This piece holds the upright gearmotor that turns the head of a school robot. Datum: the motor's shaft, with y toward the head's axis, and heights from the flat cover on which the piece stands.
- Gearbox 12 (x) by 10 mm, face at 7.5 mm, with M1.6 holes at x ±4.5 and a 4 mm bush. The motor hangs down through an opening in the cover.
- The pinion's 5 mm collar begins at 8.5 mm; its teeth run from 10.5 to 15.5 mm.
- The head's gear, 35.5 mm in radius about y 40.3, passes over the rear of the piece at 10.5 mm. Its drum, 25.2 mm in radius about y 40.3, passes from 2.5 mm up.
- The cover offers 1.96 mm pegs, 1.6 mm high, at x ±15.4, and 1.7 mm pilot holes at (±11.5, 0) and (0, 10).
- Stall: 0.22 N m, which is 40 N along x at the teeth.
- 1,000 a year, fitted by hand.

Three millimetres between the gearbox's face and the pinion's teeth decide the top. A 1.4 mm plate and a 1.3 mm screw head fill 2.7 mm of them. Where the pinion's collar comes down, the plate is sunk 0.55 mm, which leaves the collar 0.15 mm free.

Under the plate a box closes round the gearbox, with walls of 2.2 mm at the sides and 1.6 mm front and back. It takes the motor's turning reaction, so the two M1.6 screws only hold the motor up.

The teeth push sideways 13 mm above the cover, and 40 x 13 = 520 N mm tries to tip the mount. The side screws stand 23 mm apart and see about 23 N. Holes 0.1 mm over the pegs keep the gears' centre distance, which clearance holes alone would not.

The ears are 1.6 mm thick, and the rear one ends 2 mm short of the drum. Everything draws straight up, so the ABS moulding needs only a two-part tool.

The part in build123d (millimetres):

```python
"""Pan motor mount.

The part has the motor's shaft at x = y = 0, but its z counts from the ground: the cover lies at z = 46.5 (RING_Z).
PAN_Y, PAN_MOTOR_Y and MOUNT_SCREWS count y from the wheels' axle.
"""

from functools import cache
from build123d import *

PAN_Y = 22
RIB = 1.6
DRAFT = 0.75
SMALL_CLEAR = 2.5
MODULE = 1
PINION_SHIFT = 0.3
PINION_TEETH, PAN_TEETH, SECTOR_TEETH = 11, 69, 27
WHEEL_TEETH = 17
WHEEL_CENTRES, PAN_CENTRES, TILT_CENTRES = (MODULE * ((PINION_TEETH + z) / 2 + PINION_SHIFT) for z in (WHEEL_TEETH, PAN_TEETH, SECTOR_TEETH))
MOTOR_WIDE = 12
MOTOR_FLAT = 10
BUSH_D = 4
FACE_HOLES = 9
SHOULDER = 1
COLLAR_D = 5
RING_Z = 46.5
PAN_MOTOR_Y, PAN_MOTOR_Z, MOUNT_PLATE = PAN_Y - PAN_CENTRES, 54, 1.4
MOUNT_SCREWS = [(-11.5, PAN_MOTOR_Y), (11.5, PAN_MOTOR_Y), (0, PAN_MOTOR_Y + 10)]
MOUNT_PEG_X, MOUNT_PEG_D = 15.4, 2


def both(points):
    """The points and their mirror images across the centre plane."""
    return [(side * x, *rest) for x, *rest in points for side in ((1, -1) if x else (1,))]


def rib(xs, ys, tip, root, plane=Plane.XY, draft=DRAFT, radius=0):
    """A rib, block or cored pocket: xs by ys at the root, with draft toward the tip."""
    with BuildPart() as block:
        with BuildSketch(plane.offset(root)) as outline:
            with Locations((sum(xs) / 2, sum(ys) / 2)):
                Rectangle(abs(xs[1] - xs[0]), abs(ys[1] - ys[0]))
            if radius:
                fillet(outline.vertices(), radius)
        extrude(amount=tip - root, taper=draft)
    return block.part


@cache
def make_pan_motor_mount():
    wide, flat, top = MOTOR_WIDE / 2 + 0.15, MOTOR_FLAT / 2 + 0.15, PAN_MOTOR_Z + MOUNT_PLATE
    ears = [(x, y - PAN_MOTOR_Y) for x, y in MOUNT_SCREWS]
    with BuildPart() as mount:
        with BuildSketch(Plane.XY.offset(RING_Z)):
            SlotCenterToCenter(2 * MOUNT_PEG_X - 2, 7)
            SlotCenterPoint((0, ears[2][1] / 2), ears[2], 6)
        extrude(amount=RIB)
        add(rib((-wide - 2.2, wide + 2.2), (-flat - RIB, flat + RIB), top, RING_Z, radius=1.5))
        add(rib((-wide, wide), (-flat, flat), PAN_MOTOR_Z, RING_Z), mode=Mode.SUBTRACT)
        with Locations((0, 0, top)):
            CounterBoreHole(BUSH_D / 2 + 0.05, COLLAR_D / 2 + 0.25, MOUNT_PLATE - SHOULDER + 0.15)
            with Locations(*both([(MOUNT_PEG_X, 0)])):
                Hole(MOUNT_PEG_D / 2 + 0.03)
            with Locations(*both([(FACE_HOLES / 2, 0)])):
                Hole(0.9)
            with Locations(*ears):
                Hole(SMALL_CLEAR / 2)
    return mount.part


result = make_pan_motor_mount()
```
